A press bed 320 mm wide slides lengthwise between two steel rails. Four small guides, two on each rail, keep it running straight.

- The guide stands on the rail's flat top, the datum for heights. The rail's inner edge is 2 mm outside the bed's edge.
- The bed's edge passes from 2 mm below the datum to 4 mm above it, with a felt of the same width on top, up to 9 mm.
- Running clearance to the bed: 0.6 mm.
- The bed is put in from above by hand and may come down 6 mm off to one side. The guide must bring it into place.
- Side force: about 100 N, when a plate pulls askew.
- Outward there are 32 mm from the bed's edge to an upright plate.
- The rail is mild steel. The room is damp, and hands and paper pass close by.
- Quantity: 1,600 a year.

A short piece of 20 x 8 mm flat bar on edge does this. It is S235, sawn to 40 mm, milled once, tumbled to take off sharp edges, welded to the rail and powder coated with it.

The face towards the bed is upright for the first 9.6 mm, so it covers the edges of both bed and felt. Above that it slopes back by 6 mm at 30 degrees from the vertical. With the 0.6 mm clearance, the slope catches a bed that comes down 6 mm aside and slides it into place. A 2 mm land is left on top, so the bar doesn't end in a knife edge.

To reach its running position the bar overhangs the rail's inner edge by 1.4 mm; the other 6.6 mm of its foot stand on the rail. At 100 N that is ample for a weld.

CAD program (CadQuery, mm):

```python
"""Bed guide. Stands on z = 0; the bed runs along its +y face."""

from math import radians, tan
import cadquery as cq

BAR_W, BAR_T = 20, 8  # flat bar, set on edge
BED_GUIDE_L = 40
LEAD_W, LEAD_ANGLE = 6, 30
LEAD_H = LEAD_W / tan(radians(LEAD_ANGLE))

y = BAR_T / 2
guide = (
    cq.Workplane("YZ")
    .polyline([(-y, 0), (y, 0), (y, BAR_W - LEAD_H), (y - LEAD_W, BAR_W), (-y, BAR_W)])
    .close()
    .extrude(BED_GUIDE_L / 2, both=True)
)

result = guide
```
